An outer-rotor motor needs a ring that carries its magnets and closes their magnetic circuit.

1. It holds 28 magnets, each 10 mm long, 6 mm wide and 2 mm thick, with their backs on a 64.75 mm circle. They alternate in polarity, have about 1.3 T remanence and work across a 0.4 mm air gap.
2. Taking z = 0 at the magnets' front ends, a carrier disc centres the ring on a 64.75 mm skirt from z = 8 to 12. Its shoulder stands at z = 12.
3. The stationary case has a 70 mm bore, and a fixed edge lies in front at z = -0.5.
4. It turns at up to 4,560 rpm and passes on 1.6 N m. Indoor air.
5. Quantity: 1,500 a year.

The wall decides this part. The gap field is about 1.3 x 2 / 2.4 = 1.1 T. Half a magnet's flux, from 3 x 10 mm, turns sideways into the ring. With 68 mm outside and 64.8 mm bore the wall is 1.6 mm, and over the 12 mm length the steel sees 1.1 x 30 / 19.2 = 1.7 T. That is high for mild steel, so the loss of torque has to be measured. A thicker wall would eat into the 1 mm kept to the case.

The ring runs 2 mm past the magnets on to the skirt, which centres it and gives a bond area. That extra length also carries flux.

S235 conducts flux well and is cheap. The ring is turned, so bore and outside are concentric and it needs little balancing, then zinc plated against rust, with 0.2 mm broken edges.

CAD program (build123d, mm):

```python
"""Rotor yoke."""

from build123d import *

BREAK = 0.2  # broken edge
STATOR_D = 60
AIR_GAP = 0.4
MAGNET_T = 2
ROTOR_D, YOKE_L = 68, 12
YOKE_BORE = STATOR_D + 2 * (AIR_GAP + MAGNET_T)


def lathe_section(outside, inside):
    """Half section of a turned piece. Both lists run from front to rear, in corners (diameter, z, chamfer, radius)."""
    corners = outside + inside[::-1]
    with BuildSketch(Plane.XZ) as section:
        with BuildLine():
            Polyline(*[(c[0] / 2, c[1]) for c in corners], close=True)
        make_face()
        for d, z, *edge in corners:
            if any(edge):
                corner = section.vertices().sort_by_distance((d / 2, z, 0))[0]
                chamfer(corner, edge[0]) if edge[0] else fillet(corner, edge[1])
    return section.sketch


def plain_ring(bore, outer, length, edge):
    return [(outer, 0, edge), (outer, length, edge)], [(bore, 0, edge), (bore, length, edge)]


YOKE_PROFILE = plain_ring(YOKE_BORE, ROTOR_D, YOKE_L, BREAK)

with BuildPart() as yoke:
    revolve(lathe_section(*YOKE_PROFILE), Axis.Z)

result = yoke.part
```
